Design the innermost sleeve of a robot wrist. It turns the tool, and the gun's hoses run through it: keep a straight bore of 52 mm, which also takes a guide bush.

Measure back from the crossing of the wrist's axes. The sleeve meshes with a bevel crown of 39 teeth on an axis 35° off; pitch cone 100°, apex at the datum, teeth from 40 to 50 mm cone distance. A 60 x 75 x 7 ball bearing stands at 46 to 53 mm, with a 0.5 mm shim in front. Needle rollers run directly on the sleeve at 140 to 160 mm, 60 mm across. A ring gear of 60.04 mm bore sits at 162 to 186 mm, with two radial 6 mm pins at 181 mm, and a 60 mm lip seal at 191 to 199 mm.

Torque is 60 N m rated and 100 N m peak, reversing, at up to 125 rpm in grease. One per robot, 400 robots a year.

Bore and bearings leave a tube of 52 by 60 mm. Its 4 mm wall is enough: 100 N m gives 16TD/π(D⁴ - d⁴), about 5.4 MPa.

Seal, ring gear, needles and ball bearing all use 60 mm, so I run that one diameter from the rear end, at 201 mm, up to a 65 mm shoulder at 45.5 mm. It can be ground in one set-up, and every neighbour slides on from behind. The seal's track is ground last and without feed along the sleeve, as a spiral would pump grease past the lip. The shoulder carries the tooth thrust through the shim. In a square corner the wheel would leave a radius, and the shim would not lie flat, so the wheel runs out in an undercut 2 mm wide and 0.2 mm deep. The undercut's own corner is turned with a radius of 0.2 mm at most, which stays below the shim's bore. The bearing keeps 5.5 mm of its seat, and the 3.8 mm of wall left there see about 5.7 MPa.

The crown's geometry asks for a 45° cone and 28 teeth, 73.9 mm over the tips. They carry about 3 kN at peak, and the rollers need a hard race, so the sleeve is turned from 16MnCr5, its teeth are milled, and teeth, race and seal track are case-hardened. Seats and pin holes are ground after that.

If the teeth started at 40 mm cone distance, as the crown's do, the gaps would leave only 0.6 mm of wall over the bore at the toe. The case would harden that right through, and it could break out. So the sleeve's teeth start at 42 mm, which leaves 2 mm. The 8 mm of tooth that remain see 3070/(8 x 2.32 x 0.39), about 420 MPa at the root at peak, which the hardened steel bears.

At the rear, a 1 mm chamfer outside would be too small for the seal's lip: it would start at 58 mm, and a 60 mm shaft should start at 56 mm. So this chamfer is 2 mm deep and 3.5 mm long, with rounded edges. The full 60 mm starts at 197.5 mm, behind the lip, which runs near the middle of the seal, at about 195 mm. A chamfer of 1.5 mm inside would leave a rim of only 0.5 mm, hardened right through. So the inside chamfer is 0.5 mm, well rounded for the hoses, which keeps 1.5 mm of rim.

CAD program (CadQuery, mm):

```python
"""Twist sleeve. The wrist's axes cross at the origin, and back is -Z."""

import math
import cadquery as cq


def sin(a):
    return math.sin(math.radians(a))


def cos(a):
    return math.cos(math.radians(a))


SLEEVE_END = -201
WRIST_BORE = 52
BEVEL_TIP = 0.9
BEVEL_ROOT = -1.15
BEVEL_ROOT_R = 0.55
BEVEL_SHIM = 0.5  # between the shoulder and the ball bearing; ground to the thickness that gives the mesh 0.03 of play
TWIST_FACE = (42, 50)  # the crown's teeth start at 40; these start later, to keep 2 mm of wall over the bore
TEETH, CONE = 28, 45
BACKLASH = 0.015  # as lapped in pairs and shimmed
INNER, OUTER = TWIST_FACE
MODULE = 2 * OUTER * sin(CONE) / TEETH


def point(distance, height):
    """Diameter and z of a point on the tooth; height is in modules above the pitch cone."""
    n = height * MODULE * distance / OUTER
    return 2 * (distance * sin(CONE) + n * cos(CONE)), n * sin(CONE) - distance * cos(CONE)


def flank():
    """(half the gap's width, height) from root to tip at the outer end, on the spherical involute."""
    pitch, base = math.radians(CONE), math.asin(sin(CONE) * cos(20))
    unrolled = lambda cone: math.acos(math.cos(cone) / math.cos(base)) / math.sin(base) - math.acos(math.tan(base) / math.tan(cone))
    points = []
    for height in (BEVEL_ROOT, -0.7, -0.4, -0.1, 0.2, 0.5, 0.75, BEVEL_TIP + 0.1):
        cone = pitch + math.atan2(height * MODULE, OUTER)
        half = (math.pi / 2 + BACKLASH / MODULE) / TEETH + unrolled(cone) - unrolled(pitch)
        x, y, z = math.sin(cone) * math.cos(half), math.sin(cone) * math.sin(half), math.cos(cone)
        scale = OUTER / (x * sin(CONE) + z * cos(CONE))
        points.append((y * scale, (x * cos(CONE) - z * sin(CONE)) * scale))
    return points


TWIST_MOUTH = (WRIST_BORE, -33.4)  # where the toes of the teeth meet the bore
BORE_CHAMFER = 0.5
SEAL_LEAD_D, SEAL_LEAD_L = 56, 3.5  # leads the seal's lip on; the edges of the rear end are drawn sharp, but must be rounded when the sleeve is made
UNDERCUT_W, UNDERCUT_DEPTH = 2, 0.2  # the grinding wheel runs out in it; its corner has a radius of 0.2 at most, to clear the shim
# (diameter, z)
TWIST_SLEEVE = [
    (WRIST_BORE, SLEEVE_END + BORE_CHAMFER),
    (WRIST_BORE + 2 * BORE_CHAMFER, SLEEVE_END),
    (SEAL_LEAD_D, SLEEVE_END),
    (60, SLEEVE_END + SEAL_LEAD_L),
    (60, BEVEL_SHIM - 46 - UNDERCUT_W),
    (60 - 2 * UNDERCUT_DEPTH, BEVEL_SHIM - 46 - UNDERCUT_W),
    (60 - 2 * UNDERCUT_DEPTH, BEVEL_SHIM - 46),
    (65, BEVEL_SHIM - 46),
    (65, -38.5),
    point(OUTER, BEVEL_TIP),
    point(INNER, BEVEL_TIP),
    TWIST_MOUTH,
]
DRIVE_PIN_D = 6
TWIST_PIN_Z = -181


def bevel_section(distance):
    """The outline of a gap: x across the gap, y up the tooth."""
    right = [(w * distance / OUTER, n * distance / OUTER) for w, n in flank()]
    left = [(-w, n) for w, n in reversed(right)]
    return cq.Sketch().polygon([*right, *left, right[0]]).vertices("<Y").fillet(BEVEL_ROOT_R).reset()


def bevel_gap():
    """The gap on +X, lofted along the pitch cone."""
    start, end = INNER - 2, OUTER + 6
    d, z = point(start, 0)
    return (
        cq.Workplane(cq.Plane(origin=(d / 2, 0, z), xDir=(0, 1, 0), normal=(sin(CONE), 0, -cos(CONE))))
        .placeSketch(bevel_section(start), bevel_section(end).moved(cq.Location(cq.Vector(0, 0, end - start))))
        .loft(ruled=True)
    )


sleeve = (
    cq.Workplane("XZ")
    .polyline([(d / 2, z) for d, z in TWIST_SLEEVE])
    .close()
    .revolve(360, (0, 0, 0), (0, 1, 0))
)

pin_holes = cq.Workplane("YZ").center(0, TWIST_PIN_Z).circle(DRIVE_PIN_D / 2).extrude(60, both=True)
sleeve = sleeve.cut(pin_holes)

gap = bevel_gap()
for k in range(TEETH):
    sleeve = sleeve.cut(gap.rotate((0, 0, 0), (0, 0, 1), 180 + k * 360 / TEETH))

result = sleeve
```
